When a toy stunt car rears up it lands on two rollers at the top of a see-through lattice tower, and this is the tower's front half. From the floor under the rear axle (x right, y forward, z up), it meets the rear half on the plane y −24, with 2.25 mm pegs at z 89.5 and 123.5; shares a turning 2.5 mm roller pin at z 142, with rollers from x ±8.4 outward; stands on a 1.5 mm deck at z 64.5 that has slots at x ±20 to 23.2, y −24.1 to −16.8, and a 2.3 mm screw from below at y −21.3; and fits a shell recess, 50 mm wide at the deck and 38 mm at z 84, with its front at y −11 and side pockets to x ±22.9 at y −19.7 to −14.1, z 82.8. A 50 N landing at the pin puts 220 N on the two pockets and 170 N on the deck; 200,000 a year.

The landing load acts 78 mm above the deck, too far for the foot alone, so the shell has to brace the tower. A cross beam at z = 81.5 ends in a wing on each side, which enters the shell's pocket. Each wing is 5.4 mm deep and 2.4 mm high, and 110 N × 3.5 mm / 11.7 mm³ gives 33 MPa at its root. Clear polycarbonate bears that; clear polystyrene would be too brittle for repeated knocks.

The half is moulded as an open trough with 1.6 mm walls, parted on the joint plane, where it also forms half of the pin's 2.7 mm bearing. The lattice is raised about 0.6 mm instead of cut through, which keeps the walls whole. The bars on the flanks and the upright screw hole lie across the mould's draw, so it also needs a slide at each side and a third from below.

At the foot, two tabs stand in the deck's slots and share the push with the rear half's toes, while the screw enters a cored boss and holds the tower down. Two sockets take the rear half's pegs.

CAD program (build123d, mm):

```python
"""Tower front."""

import math
from functools import cache
from build123d import *

WALL = 1.5
RIB_DRAFT = 0.6
ROLLER_Y = -24
ROLLER_Z = 142
ROLLER_X = 9.4
ROLLER_PIN_D = 2.5
ROLLER_HUB = (-1, 11.2)
DECK = 64.5
TOWER = [
    [(DECK, 23.9, -27.6, -11.5), (86, 17.3, -32.3, -13.8)],
    [(86, 17.8, -33.6, -12.8), (93.7, 18.6, -34.1, -12)],
    [(93.7, 14.3, -32.9, -15), (102, 11.9, -32.6, -16.2), (112, 10.4, -32.4, -17), (128, 9.6, -32, -17.4)],
    [(128, 7.3, -29.6, -18.6), (146.5, 6.4, -28.4, -18.8)],
]
TOWER_WALL, LATTICE_W, LATTICE_H = 1.6, 1, 0.6
TOWER_PEGS = [89.5, 123.5]
TOWER_SCREW_Y = -21.3
TOWER_PILOT = 2
TOWER_TAB_X, TOWER_TAB_Y = (20.2, 23), (ROLLER_Y, -17)
WING_X, WING_Y, WING_Z = 22.8, (-19.6, -14.2), (80.3, 82.7)  # the wings by which the shell braces the tower
UP = (0, 0, 1)
RIGHT = (1, 0, 0)
FORE = (0, 1, 0)
CUT, SIDES = Mode.SUBTRACT, (1, -1)
ON_BASE = (Align.CENTER, Align.CENTER, Align.MIN)


def level(z):
    """Plane for (x, y), facing up."""
    return Plane.XY.offset(z)


def across(y):
    """Plane for (x, z), facing aft."""
    return Plane.XZ.offset(-y)


def along(x):
    """Plane for (y, z), facing right."""
    return Plane.YZ.offset(x)


def both_sides(half):
    return [*half, *[(-u, v) for u, v in reversed(half) if u]]


def outline(points, plane=Plane.XY, radius=0, inset=0):
    with BuildSketch(plane) as s:
        Polygon(*points, align=None)
        if radius:
            fillet(s.vertices(), radius)
        if inset:
            offset(amount=-inset, kind=Kind.INTERSECTION)
    return s.sketch


def panel(u0, u1, v0, v1, plane=Plane.XY, radius=0):
    (u0, u1), (v0, v1) = sorted((u0, u1)), sorted((v0, v1))
    return outline([(u0, v0), (u1, v0), (u1, v1), (u0, v1)], plane, radius)


def pegs(places, way, d, length, draft=RIB_DRAFT, mode=Mode.ADD):
    """Round bosses or holes that run along way from each place, narrowing by the draft."""
    with Locations(*[Plane(at, z_dir=way) for at in places]):
        if draft:
            Cone(d / 2, d / 2 - length * math.tan(math.radians(draft)), length, align=ON_BASE, mode=mode)
        else:
            Cylinder(d / 2, length, align=ON_BASE, mode=mode)


def tower_side(rows, grow=0):
    """The tower's flank through (height, half width, rear, front) rows."""
    return outline([(rear - grow, z) for z, w, rear, front in rows] + [(front + grow, z) for z, w, rear, front in reversed(rows)], Plane.YZ)


def storey(rows, way, wide=0, deep=0):
    """Half a storey from the parting aft (way 1) or forward (-1), widened and deepened by so much."""
    with BuildPart() as p:
        extrude(outline(both_sides([(w + wide, z) for z, w, *_ in rows]), across(ROLLER_Y)), way * 13, taper=RIB_DRAFT)
        extrude(tower_side(rows, deep), 30, both=True, mode=Mode.INTERSECT)
    return p.part


def tower_room(way, wall=TOWER_WALL):
    (foot, knee), (sill, rail), shaft, (neck, top) = TOWER
    lift = lambda row, dz: (row[0] + dz, *row[1:])
    rows = [lift(foot, -1), knee, lift(sill, wall), lift(rail, -2 * wall), lift(shaft[0], -wall + 0.1), *shaft[1:-1], lift(shaft[-1], -wall), lift(neck, -wall + 0.1), lift(top, -wall)]
    return storey(rows, way, -wall, -wall)


def bars(lines, plane):
    with BuildSketch(plane) as s:
        for a, b in lines:
            SlotCenterPoint(((a[0] + b[0]) / 2, (a[1] + b[1]) / 2), b, LATTICE_W)
    return s.sketch


def braced(a, b, c, d, star=False):
    """Bars of a framed bay a-b-c-d with a cross, and for a star its middle lines."""
    middle = lambda p, q: ((p[0] + q[0]) / 2, (p[1] + q[1]) / 2)
    return [(a, c), (b, d), (c, d), (b, c), (d, a)] + ([(middle(a, b), middle(c, d)), (middle(b, c), middle(d, a))] if star else [])


def face_lattice():
    """Bars on the tower's rear and front, storey by storey."""
    leg = braced((7.7, 68.5), (20, 68.5), (16.3, 80.5), (6.3, 80.5), True) + [((0, 74.5), (7, 74.5)), ((0, 80.5), (6.3, 80.5)), ((0, 83.3), (15.6, 83.3))]
    shaft = (braced((0, 95), (12.4, 95), (10.4, 102), (0, 102), True) + braced((0, 102), (10.4, 102), (8.9, 112.5), (0, 112.5), True)
             + braced((0, 112.5), (8.9, 112.5), (8.2, 124), (0, 124)))
    top = [((x, 129.5), (x * 0.9, 141)) for x in (0, 2.6, 5.4)] + [((0, 141), (4.9, 141))]
    spine = lambda z0, z1: [((0.45, z0), (0.45, z1))]
    rails = [((0, 86.8), (16.9, 86.8)), ((0, 92.9), (17.6, 92.9)), ((16.9, 86.8), (17.6, 92.9))]
    return [leg + spine(66.5, 84.8), rails + spine(86.8, 92.9), shaft, top]


def flank_lattice(way):
    """Bars on one half's flanks, as (y, z), storey by storey."""
    bay = lambda z0, z1, reach: braced((ROLLER_Y - way, z0), (ROLLER_Y - way * reach, z0), (ROLLER_Y - way * reach, z1), (ROLLER_Y - way, z1))
    return [bay(75, 83.5, 4.8) if way > 0 else bay(67, 75, 9) + bay(75, 83.5, 9), [], bay(95.5, 104, 6) + bay(104, 114, 5.8) + bay(114, 125.5, 5.6), []]


def tower_half(way):
    with BuildPart() as p:
        for rows, face, flank in zip(TOWER, face_lattice(), flank_lattice(way)):
            lap = [(rows[0][0] - 0.4 * (rows[0][0] > 90), *rows[0][1:]), *rows[1:-1], (rows[-1][0] + 0.4 * (rows[-1][0] < 90), *rows[-1][1:])]
            add(storey(lap, way))
            both = face + [((-a[0], a[1]), (-b[0], b[1])) for a, b in face if a[0] or b[0]]
            with BuildPart() as relief:
                extrude(bars(both, across(ROLLER_Y)), way * 14)
                extrude(tower_side(rows, LATTICE_H), 30, both=True, mode=Mode.INTERSECT)
            if flank:
                with BuildPart():
                    extrude(bars(flank, Plane.YZ), 30, both=True)
                    add(storey(rows, way, LATTICE_H - 0.1), mode=Mode.INTERSECT)
        with Locations((0, ROLLER_Y, ROLLER_Z)):
            Cylinder(3, 2 * (ROLLER_X + ROLLER_HUB[0] - 0.3), rotation=(0, 90, 0))
        split(bisect_by=across(ROLLER_Y), keep=Keep.TOP if way > 0 else Keep.BOTTOM)
        add(tower_room(way), mode=CUT)
        pegs([(-10, ROLLER_Y, ROLLER_Z)], RIGHT, ROLLER_PIN_D + 0.2, 20, 0, CUT)
    return p.part


def tower_depth(z, way):
    """From the parting to the middle of the rear (way 1) or front wall at that height."""
    a, b = next((a, b) for rows in TOWER for a, b in zip(rows, rows[1:]) if a[0] <= z <= b[0])
    k = 2 if way > 0 else 3
    return abs(a[k] + (b[k] - a[k]) * (z - a[0]) / (b[0] - a[0]) - ROLLER_Y) - TOWER_WALL / 2


@cache
def make_tower_front():
    with BuildPart() as p:
        add(tower_half(-1))
        for z in TOWER_PEGS:
            pegs([(0, ROLLER_Y, z)], FORE, 4.8, tower_depth(z, -1), -RIB_DRAFT)
            pegs([(0, ROLLER_Y, z)], FORE, 2.4, 3.2, 0, CUT)
            pegs([(0, ROLLER_Y + 3.2, z)], FORE, 2.4, tower_depth(z, -1) - 3.9, mode=CUT)
        wall = TOWER[0][0][3]
        extrude(panel(-2.5, 2.5, DECK, DECK + 8.5, across(ROLLER_Y)), ROLLER_Y - wall + 1.2, taper=-RIB_DRAFT)  # screw boss, cored from the front
        split(bisect_by=level(DECK))
        extrude(panel(-1.3, 1.3, DECK + 1.3, DECK + 7.2, across(wall + 1)), wall - TOWER_SCREW_Y - 1.4, taper=RIB_DRAFT, mode=CUT)
        pegs([(0, TOWER_SCREW_Y, DECK)], UP, TOWER_PILOT, 7.2, RIB_DRAFT + 0.1, CUT)
        root = TOWER[0][1][1] + 0.6
        extrude(panel(-root, root, WING_Z[0] + 0.4, WING_Z[1] - 0.4, across(WING_Y[1])), 7.4, taper=RIB_DRAFT)  # cross beam and wings
        for s in SIDES:
            extrude(panel(*WING_Y, *WING_Z, along(s * root)), s * (WING_X - root), taper=RIB_DRAFT)
            tab = [s * x for x in TOWER_TAB_X]  # it stands in a slot of the deck, on a sill inside the flank
            extrude(panel(*tab, DECK - WALL, DECK + 0.5, across(ROLLER_Y)), ROLLER_Y - TOWER_TAB_Y[1], taper=RIB_DRAFT)
            extrude(outline([(tab[0] - s * 0.4, DECK + 0.2), (tab[1] + s * 0.3, DECK + 0.2), (tab[1] - s * 0.6, DECK + 3), (tab[0] - s * 0.4, DECK + 1.5)], across(wall - 1)), wall - 1 - ROLLER_Y, taper=RIB_DRAFT)
    return p.part


result = make_tower_front()
```
